Two track wheels turn together on one short axle, which runs in bearings in the middle of the pair. Distances are from that middle, and both sides are alike.

- Two 6002 ball bearings, 15 bore, 9 wide, inner faces at 12. The inner ring's shoulder is about 20 across.
- Wheels: anodised aluminium 6061-T6, 15.04 bore from 21 to 50.5, then an end wall to 54 with a 6.6 hole. The wheel's hub bears on the inner ring at 21.
- The wheel's load acts at 46. At worst one wheel takes 1030 N.
- Wheels come off for service from outside, with one hand tool.
- Runs wet and muddy.
- Quantity: 200 a year.

Everything on this axle should clamp in one stack: wheel, inner ring, shoulder. I turn it from 303 stainless bar, 15 across and 100 long, with a 19 mm collar 24 long in the middle. The collar sets the bearings' distance and stays under the inner ring's shoulder, so it can't rub on the seals.

The ends stop at 50, half a millimetre short of the wheel's end wall. A screw through that wall therefore pulls the wheel against the bearing and doesn't bottom on the axle. Each end has an M6 thread 14 deep.

The worst bending is at the outer bearing: 1030 N x 29.5 mm = 30 N m, which gives 92 MPa in a solid 15 mm section. The thread's hole ends well outside that point. The stainless steel doesn't rust, but that alone doesn't keep the wheel removable: where water gets in, it makes the aluminium bore corrode, and the oxide can jam the wheel on the axle. So coat the axle's ends with waterproof grease before the wheels go on, and again each time they come off.

The model, in OpenSCAD:

```openscad
// Wheel axle.

$fn = 96;

LEAD_IN = 0.5;
ARM_W = 42;
WHEEL_BEARING = [15, 32, 9];  // 6002: bore, outer diameter, width
AXLE_COLLAR = 19;
AXLE_L = 100;

SCREW = 6;
PITCH = 1;
SCREW_DEPTH = 14;

BEARING_SPAN = ARM_W / 2 - WHEEL_BEARING[2];  // the wheel bearings' inner faces from the middle

eps = 0.01;

// The half section of the turned piece, as (r, z).
module axle_section(length) {
    r = WHEEL_BEARING[0] / 2;
    polygon([
        [0, -length / 2],
        [r - LEAD_IN, -length / 2],
        [r, -length / 2 + LEAD_IN],
        [r, -BEARING_SPAN],
        [AXLE_COLLAR / 2, -BEARING_SPAN],
        [AXLE_COLLAR / 2, BEARING_SPAN],
        [r, BEARING_SPAN],
        [r, length / 2 - LEAD_IN],
        [r - LEAD_IN, length / 2],
        [0, length / 2]
    ]);
}

// A blind tapped hole that runs down from z = 0.
module tapped(d, pitch, depth) {
    translate([0, 0, -depth])
        cylinder(d = d, h = depth + eps);

    // The drill that goes before the tap
    drilled = depth + 2 * pitch;
    translate([0, 0, -drilled])
        cylinder(d = d - pitch, h = drilled + eps);
}

module axle(length) {
    difference() {
        rotate_extrude()
            axle_section(length);

        // end screws
        for (a = [0, 180])
            rotate([a, 0, 0])
                translate([0, 0, length / 2])
                    tapped(SCREW, PITCH, SCREW_DEPTH);
    }
}

axle(AXLE_L);
```
